A worn brace has a rigid front shell whose width is set by sliding side panels on a centre plate, and this is the left one. With places given as (mm round the front from its middle line, height), the panel's outer face starts on a flank turned 11° rearward, which stands 118 mm ahead of the body's axis at height 600 and flares to 139 at 720; from 74 mm the surface curves round toward 70° at radii of 56 to 86 mm. Four M5 screws with 11.5 mm collars stand in the plate at 32 and 62 mm, heights 532 and 614, each clamping with 500 N, and the panel needs 12 mm of travel inward and 8 mm outward. Side straps pull up to 200 N on tabs 1.6 mm thick at (110, 687), (117, 608) and (108, 518), each on one 5 mm rivet with a 1.2 mm washer and 7.2 mm of grip. A washable liner hangs inside on strips of 20 x 50 mm at (141, 535) and (156, 690); two panels are made a year.

The surface flares under the chest and curves round the ribs at once. Bent sheet can't follow that, and two pieces a year don't pay for a former. Sintered PA12 does it directly, with a 3 mm wall and a painted finish.

Each of the two slots is 55.3 mm long. With screws 30 mm apart that leaves the 20 mm of travel asked for, and the slot ends stop it. The recess round each slot is 1 mm deep and leaves 2 mm under the collars, at about 12 MPa.

At each strap tab a round flat seat thickens the wall to 4.4 mm. That matches the rivet's grip and keeps the bearing stress at 200 N to 9 MPa. Two flat-topped lands on the inside give the liner strips a level base. The rim is rounded to R1.2 on both edges, because hands and clothing brush it, and 7 mm vents let warm air out. With the panel as drawn, the centre plate lies 0.1 mm behind five of the twelve and closes them, so the other seven do this.

The part in CadQuery (millimetres):

```python
"""Left front wing. The wearer faces -x, with the left side toward -y and z up.
The finished part's origin lies 90 mm ahead of the body's axis, 80 mm to its left and at height 600."""

import math
import cadquery as cq

WALL = 3
RIM_R = 1.2
SLIDE_GAP = 0.1
FLANK_ANGLE = 11
SIDE_ANGLE = 70
TRAVEL_IN, TRAVEL_OUT = 12, 8
ROW_STEP = 40
BELLY_ROWS = [(440, 112, 60), (480, 116, 62), (520, 120, 61), (560, 120, 58), (600, 118, 57), (640, 115, 55)]
FRONT_WING_CORNER = 74
FRONT_WING_ROWS = BELLY_ROWS + [(680, 127, 70), (720, 140, 84), (760, 146, 90)]
WING_EDGE = 15
WING_VIEW = 40  # a wing's rim is trimmed along this direction, and then rounded
FRONT_WING_OUTLINE = [(WING_EDGE, 700, 14), (110, 717, 150), (203, 756, 24), (156, 620, 200), (156, 505, 60), (126, 460, 20), (80, 478, 80), (WING_EDGE, 484, 14)]
FRONT_SLOT_ROWS = (532, 614)
FRONT_SCREWS = (32, 62)
SLEEVE_THREAD = 5
SLOT_WIDTH, SLOT_END_PLAY = 5.6, 0.3
RECESS_WIDTH, RECESS_DEPTH, RECESS_TAIL = 12, 1, 11
SIGHT_HOLE_D = 5
VENT_D, VENT_COLUMN, VENT_ROW = 7, 15, 11.5
FRONT_VENT_FIELDS = [(79, 573), (94, 652)]
FRONT_VENT_PATTERN = [(-3, -1), (-3, 1), (-2, 0), (-1, -1), (-1, 1), (1, 0)]
RIVET_HOLE = 5.2
TAB_SEAT_D, TAB_SEAT_RISE, RIVET_SEAT_D, RIVET_SEAT_T = 15, 0.7, 17, 4.4
STRAP_ANCHORS = {"upper": (110, 687), "middle": (117, 608), "lower": (108, 518)}
LINER_T = 5
DART = 5
LINER_AT, LINER_FOLDS, LINER_WAIST = (-26, -122, 545), (0, 14), 95
HOOK_LENGTH, HOOK_WIDTH, HOOK_T, LAND_MARGIN = 50, 20, 2, 1
HOOKS = [(141, 535), (156, 690)]
PAD_CORNER = 1.5
FRONT_WING_HOME = (-90, -80, 600)


def ray(degrees):
    """Cosine and sine of an angle."""
    return math.cos(math.radians(degrees)), math.sin(math.radians(degrees))


def sizes_at(z):
    """The wing's flank distance and corner radius at any height, on a smooth curve along its rows."""
    rows = FRONT_WING_ROWS
    k = min(max(int((z - rows[0][0]) // ROW_STEP), 0), len(rows) - 2)
    t = (z - rows[k][0]) / ROW_STEP
    padded = [[2 * a - b for a, b in zip(rows[0], rows[1])], *rows, [2 * a - b for a, b in zip(rows[-1], rows[-2])]]
    weights = ((1 - t) ** 3, 3 * t**3 - 6 * t**2 + 4, -3 * t**3 + 3 * t**2 + 3 * t + 1, t**3)
    return [sum(w * row[i] for w, row in zip(weights, padded[k:])) / 6 for i in (1, 2)]


def corner_end(z):
    return FRONT_WING_CORNER + sizes_at(z)[1] * math.radians(SIDE_ANGLE - FLANK_ANGLE)


def spot(s, z, lift=0.0):
    """The point (s, z) on the outside of the wing, or lifted off it."""
    reach, radius = sizes_at(z)
    heading = min(max(FLANK_ANGLE + math.degrees((s - FRONT_WING_CORNER) / radius), FLANK_ANGLE), SIDE_ANGLE)
    flank, side = min(s, FRONT_WING_CORNER), max(s - corner_end(z), 0)
    (c0, s0), (c1, s1) = ray(FLANK_ANGLE), ray(heading)
    x = reach - flank * s0 - radius * (c0 - c1) - side * s1 + lift * c1
    y = flank * c0 + radius * (s1 - s0) + side * c1 + lift * s1
    return cq.Vector(-x, -y, z)


def seat(s, z, lift=0.0):
    """The plane that touches the wing at (s, z): x runs away from the middle line, and z points out."""
    along, up = spot(s * 1.001 + 1e-3, z) - spot(s, z), spot(s, z + 0.1) - spot(s, z - 0.1)
    along = along.normalized()
    up = (up - along * up.dot(along)).normalized()
    out = along.cross(up)
    return cq.Plane(spot(s, z) + out * lift, along, out)


def wall_section(z, end):
    """A level cut through the wing, as far as s = end."""
    bend = corner_end(z)
    stops = (1, FRONT_WING_CORNER, (FRONT_WING_CORNER + bend) / 2, bend, end)
    outer, inner = [[spot(s, z, lift).toTuple()[:2] for s in stops] for lift in (0, -WALL)]
    return (
        cq.Workplane("XY", origin=(0, 0, z))
        .moveTo(*outer[0])
        .lineTo(*outer[1])
        .threePointArc(outer[2], outer[3])
        .lineTo(*outer[4])
        .lineTo(*inner[4])
        .lineTo(*inner[3])
        .threePointArc(inner[2], inner[1])
        .lineTo(*inner[0])
        .close()
        .val()
    )


def wall_sections(outline, end):
    low, high = min(z for _, z, _ in outline) - 5, max(z for _, z, _ in outline) + 5
    count = round((high - low) / 16)
    return [wall_section(low + (high - low) * k / count, end) for k in range(count + 1)]


def rim(outline, view):
    """The panel's outline as seen from the direction view (degrees from its middle line), extruded from the body's axis."""
    cos, sin = ray(view)
    plane = cq.Plane((0, 0, 0), (0, 0, 1), (-cos, -sin, 0))
    corners = [(s, z) for s, z, _ in outline]
    flat = cq.Sketch().polygon(corners + corners[:1])
    for s, z, r in outline:
        flat = flat.reset().vertices(cq.selectors.NearestToPointSelector((s, z, 0))).fillet(r)
    seen = cq.Workplane(plane)
    for edge in flat.reset().edges().vals():
        count = max(4, round(edge.Length() / 12))
        places = [edge.positionAt(k / count) for k in range(count + 1)]
        seen = seen.spline([plane.toLocalCoords(spot(p.x, p.y)).toTuple()[:2] for p in places])
    return seen.wire().extrude(250)


def trimmed_wall(outline, view, edge_r):
    """A wall cut to its outline, with both edges of the rim rounded."""
    sections = wall_sections(outline, max(s for s, _, _ in outline) + 15)
    wall = cq.Workplane(obj=cq.Solid.makeLoft(sections)).intersect(rim(outline, view))
    cut_edges = wall.faces("%EXTRUSION").edges().vals()
    edges = [edge for edge in wall.faces("%BSPLINE").edges().vals() if any(edge.isSame(cut) for cut in cut_edges)]
    return wall.newObject(edges).fillet(edge_r)


def vents(fields, pattern):
    return [(s + i * VENT_COLUMN, z + j * VENT_ROW) for s, z in fields for i, j in pattern]


def liner_flanks():
    """The outer planes of the liner's three bands, from the lowest up: y runs up the band, and z points out from the wearer."""
    cos, sin = ray(SIDE_ANGLE)
    places = [cq.Plane(LINER_AT, (sin, -cos, 0), (-cos, -sin, 0)).location]
    for height, fold in zip((0, LINER_WAIST), LINER_FOLDS):
        if fold:
            radius = DART / math.radians(fold)
            dart = cq.Location((0, 0, radius)) * cq.Location((0, 0, 0), (1, 0, 0), fold) * cq.Location((0, 0, -radius))
        else:
            dart = cq.Location((0, DART, 0))
        places.append(places[-1] * cq.Location((0, height, 0)) * dart)
    return [cq.Plane(place * cq.Location((0, 0, LINER_T / 2))) for place in places]


def with_lands(panel):
    """Flat-topped rises for the hook strips, parallel to the liner and rooted in the wall."""
    flanks = liner_flanks()
    pad = (
        cq.Sketch()
        .rect(HOOK_WIDTH + 2 * LAND_MARGIN, HOOK_LENGTH + 2 * LAND_MARGIN)
        .vertices()
        .fillet(PAD_CORNER + LAND_MARGIN)
    )
    for s, z in HOOKS:
        flank = flanks[sum(above.origin.z < z for above in flanks[1:])]
        out, root = flank.zDir, seat(s, z, -WALL / 2)
        depth = flank.toLocalCoords(root.origin).z - HOOK_T
        top = cq.Plane(root.origin - out * depth, root.xDir - out * root.xDir.dot(out), out)
        panel = panel.union(cq.Workplane(top).placeSketch(pad).extrude(depth))
    return panel


def drill(plane, diameter):
    return cq.Workplane(plane).circle(diameter / 2).extrude(2 * WALL, both=True)


def with_anchors(panel, planes):
    """A flat seat under each tab, a second for the rivet's washer, and the rivet hole."""
    for plane in planes:
        tab_seat = cq.Workplane(plane).circle(TAB_SEAT_D / 2).extrude(-RIVET_SEAT_T / 2)
        rivet_seat = cq.Workplane(plane).workplane(offset=-RIVET_SEAT_T).circle(RIVET_SEAT_D / 2).extrude(RIVET_SEAT_T / 2)
        panel = panel.union(tab_seat).union(rivet_seat).cut(drill(plane, RIVET_HOLE))
    return panel


def front_wing():
    """The left front wing, in its place on the wearer."""
    first, last = FRONT_SCREWS[0] - TRAVEL_OUT, FRONT_SCREWS[-1] + TRAVEL_IN
    panel = with_lands(trimmed_wall(FRONT_WING_OUTLINE, WING_VIEW, RIM_R))
    for z in FRONT_SLOT_ROWS:
        recess = (
            cq.Workplane(seat(first, z, -RECESS_DEPTH))
            .moveTo((last - first) / 2, 0)
            .slot2D(last - first + RECESS_WIDTH, RECESS_WIDTH)
            .extrude(WALL)
        )
        tail = (
            cq.Workplane(seat(last + RECESS_TAIL / 2, z, -RECESS_DEPTH - SLIDE_GAP))
            .slot2D(RECESS_TAIL + RECESS_WIDTH - 0.5, RECESS_WIDTH - 0.5)
            .extrude(WALL)
        )
        slot = (
            cq.Workplane(seat((first + last) / 2, z))
            .slot2D(last - first + SLEEVE_THREAD + SLOT_END_PLAY, SLOT_WIDTH)
            .extrude(2 * WALL, both=True)
        )
        panel = panel.cut(recess).cut(tail).cut(slot)
    for z in FRONT_SLOT_ROWS:
        panel = panel.cut(drill(seat(last + RECESS_TAIL, z), SIGHT_HOLE_D))
    for s, z in vents(FRONT_VENT_FIELDS, FRONT_VENT_PATTERN):
        panel = panel.cut(drill(seat(s, z), VENT_D))
    return with_anchors(panel, [seat(s, z, TAB_SEAT_RISE) for s, z in STRAP_ANCHORS.values()])


result = front_wing().translate(tuple(-c for c in FRONT_WING_HOME))
```
